Carries a motor's power socket above its housing. Datum: centre of the box on the housing's flat top; x right, y rear, z up, in mm.

- Housing: flat for x ±35, ending at y = 29.5. M4 threads at (±15, ±14). Lead opening 24 x 10 at y = 9.5, lined by a silicone sleeve, 24 x 10 outside, that rises 5 through the box's floor. An earth lug is screwed to the bare housing at (-5, -6.5) and needs a 22 x 12 window centred at (0, -6.5), since it reaches to the right of its screw.
- Socket: faces right; pressed into a 40 bore, 12 deep; 46 outside; 3 wide key at the bottom. It stands 17 proud.
- Its eight contacts are crimped on their leads first, then pushed in from behind.
- A separate cap, with two M3 screws and a gasket, follows whatever opening you choose.
- Limits: z = 86; socket mouth at x = 105.
- Cable pull, coolant mist, IP65, 110 °C; 3,000 a year.

The hard part is access: a hand must reach the earth screw on the floor and the back of the socket on the right. A flat lid on top would leave both deep in a well. I cut the box at 42°, from 3 mm above the housing on the left to 65 mm on the right, so the whole left side opens.

It is die-cast in A380, with a slide for the socket's barrel. Foot, sloping joint and barrel are milled, since they seal or take the press fit. The barrel's axis is 41 mm up and its end at x = 60, which puts the socket's mouth at 77. A notch takes the key.

Side walls are about 4 mm. The end walls are 5 mm, to give the cap's gasket a seat. The four M4 screws stand inside the foot's gasket groove, so their holes need no seals. The groove is 1.6 mm deep, for a 2 mm gasket.

CAD program (CadQuery, mm):

```python
"""Connector box."""

import math
import cadquery as cq

STOCK = 0.5  # on the machined faces of the die castings
TAP_DRILL = {3: 2.5, 4: 3.3, 5: 4.2, 6: 5, 8: 6.8, 10: 8.5}
CLEARANCE = {3: 3.4, 4: 4.5, 5: 5.5, 6: 6.6}
BOX_W = 47
BOX_WALL = 4
BOX_END_WALL = 5
BOX_FLOOR = 5
BOX_LEFT, BOX_FOOT_RIGHT, BOX_RIGHT, BOX_TOP, BOX_THROAT, BOX_EDGE_R = -25, 24, 45, 66, 24, 1.2
JOINT_ANGLE, JOINT_AT = 42, (2, 27.5)  # the sloping joint, through the cap's screws
BARREL_D, BARREL_Z, BARREL_END, BARREL_BORE, SOCKET_SEAT_D, SOCKET_SEAT_L = 46, 41, 60, 37, 40, 12
SOCKET_KEY_D, SOCKET_KEY_L = 3, 3  # clocks the socket in the barrel
CAP_SCREW_Y = 19
CAP_M = 3
CAP_TAP = 8.4
CAP_DRILLED = 9.5
CAP_BOSS, CAP_BOSS_AT = 16, (4, 21.5)
FOOT_SCREWS = (30, 28)
FOOT_M = 4
EARTH_AT = (-5, -6.5)
EARTH_WINDOW = (22, 12)
LEAD_SLOT = (24, 10)
LEAD_Y = 9.5
GASKET_GROOVE_W = 3
GASKET_GROOVE_DEPTH = 1.6
SLOPE = math.radians(JOINT_ANGLE)
JOINT = cq.Plane(
    origin=(JOINT_AT[0], 0, JOINT_AT[1]),
    xDir=(math.cos(SLOPE), 0, math.sin(SLOPE)),
    normal=(-math.sin(SLOPE), 0, math.cos(SLOPE)),
)
FOOT_TRACK = (-22.2, 20.8, 20.2, 3)  # left, right, half width, corner radius


def lean(height, angle):
    return height * math.tan(math.radians(angle))


def band_along(track, width, depth):
    """A closed strip whose middle line has those rounded corners."""
    left, right, half, r = track

    def block(grow):
        return (
            cq.Workplane("XY", origin=((left + right) / 2, 0, 0))
            .rect(right - left + 2 * grow, 2 * half + 2 * grow)
            .extrude(depth)
            .edges("|Z")
            .fillet(r + grow)
        )

    return block(width / 2).cut(block(-width / 2))


def tapped_hole(size, tapped, drilled):
    """A blind thread below z = 0, with the tap drill's hole and point under it."""
    r = TAP_DRILL[size] / 2
    return (
        cq.Workplane("XZ")
        .polyline([(0, 0), (size / 2, 0), (size / 2, -tapped), (r, -tapped), (r, -drilled), (0, -drilled - lean(r, 20))])
        .close()
        .revolve(360, (0, 0), (0, 1))
    )


def side_view(points, width):
    """A prism across the box from (x, z) or (x, z, corner radius)."""
    prism = (
        cq.Workplane("XZ", origin=(0, width / 2, 0))
        .polyline([p[:2] for p in points])
        .close()
        .extrude(width)
    )
    for x, z, *r in points:
        if r:
            prism = prism.edges(cq.selectors.NearestToPointSelector((x, 0, z))).fillet(r[0])
    return prism


def end_view(points):
    """A prism along the box from the (y, z) corners of one side."""
    return (
        cq.Workplane("YZ", origin=(-100, 0, 0))
        .polyline(points + [(-y, z) for y, z in points[::-1]])
        .close()
        .extrude(200)
    )


def box_room():
    """The room for the leads, open upward, less the bosses of the cap's screws."""
    left, right, inner = BOX_LEFT + BOX_END_WALL, BOX_RIGHT - BOX_END_WALL, BOX_W / 2 - BOX_WALL
    boss = (
        cq.Workplane("XY", origin=(*CAP_BOSS_AT, 0))
        .placeSketch(cq.Sketch().rect(CAP_BOSS, CAP_BOSS).vertices().fillet(4))
        .extrude(50, taper=1)
    )
    return (
        side_view([(left, BOX_FLOOR, 1), (BOX_FOOT_RIGHT - 4, BOX_FLOOR, 1), (BOX_FOOT_RIGHT - 3.4, BOX_THROAT + 2, 3),
                   (right - 0.7, BARREL_Z + 1.5, 2), (right + 0.3, 80), (left - 2, 80)], BOX_W)
        .intersect(end_view([(inner - 0.6, 0), (inner + 0.6, 80)]))
        .cut(boss)
        .cut(boss.mirror("XZ"))
    )


def barrel_core():
    start = BOX_FOOT_RIGHT - 5
    return cq.Workplane(obj=cq.Solid.makeCone(
        BARREL_BORE / 2 - 1.1, BARREL_BORE / 2, BARREL_END + STOCK - start,
        cq.Vector(start, 0, BARREL_Z), cq.Vector(1, 0, 0),
    ))


def connector_box_casting():
    foot, half = -STOCK, BOX_W / 2
    barrel = (
        cq.Workplane("YZ", origin=(BOX_FOOT_RIGHT - 2, 0, BARREL_Z))
        .circle(BARREL_D / 2)
        .extrude(BARREL_END - BOX_FOOT_RIGHT + 2)
    )
    return (
        side_view([(BOX_LEFT + 0.1, foot), (BOX_FOOT_RIGHT - 0.5, foot), (BOX_FOOT_RIGHT, BOX_THROAT, 4), (BOX_RIGHT, BARREL_Z),
                   (BOX_RIGHT - 0.5, BOX_TOP - 1), (BOX_LEFT - 1, BOX_TOP - 1)], BOX_W + 2)
        .intersect(end_view([(half - lean(BARREL_Z - foot, 1), foot), (half, BARREL_Z), (half - lean(BOX_TOP - BARREL_Z, 1), BOX_TOP)]))
        .edges()
        .filter(lambda e: abs(e.Center().y) > half - 1 and foot + 1 < e.Center().z < BARREL_Z - 1)
        .fillet(BOX_EDGE_R)
        .union(barrel)
        .cut(cq.Workplane(JOINT).rect(200, 200).extrude(100))
        .cut(box_room())
        .cut(barrel_core())
    )


mouth = cq.Workplane("YZ", origin=(BARREL_END, 0, BARREL_Z))
box = (
    connector_box_casting()
    .cut(cq.Workplane("XY").rect(200, 200).extrude(-10))
    .cut(band_along(FOOT_TRACK, GASKET_GROOVE_W, GASKET_GROOVE_DEPTH))
    .copyWorkplane(mouth)
    .pushPoints([(0, 0)])
    .cskHole(SOCKET_SEAT_D, SOCKET_SEAT_D + 0.8, 90, depth=SOCKET_SEAT_L + 0.5)
)

# notch for the socket's key
box = box.cut(
    cq.Workplane("YZ", origin=(BARREL_END, 0, BARREL_Z + (SOCKET_KEY_D - SOCKET_SEAT_D) / 2))
    .slot2D(2 * SOCKET_KEY_D, SOCKET_KEY_D, 90)
    .extrude(-SOCKET_KEY_L)
)

box = (
    box
    .cut(cq.Workplane("XY").rarray(*FOOT_SCREWS, 2, 2).circle(CLEARANCE[FOOT_M] / 2).extrude(BOX_FLOOR))
    .cut(cq.Workplane("XY").center(0, LEAD_Y).slot2D(*LEAD_SLOT).extrude(BOX_FLOOR + STOCK))
    .cut(cq.Workplane("XY").center(0, EARTH_AT[1]).slot2D(*EARTH_WINDOW).extrude(BOX_FLOOR + STOCK))
)

cap_hole = tapped_hole(CAP_M, CAP_TAP, CAP_DRILLED).val()
for y in (CAP_SCREW_Y, -CAP_SCREW_Y):
    box = box.cut(cq.Workplane(obj=cap_hole.moved(JOINT.location * cq.Location((0, y, 0)))))

result = box
```
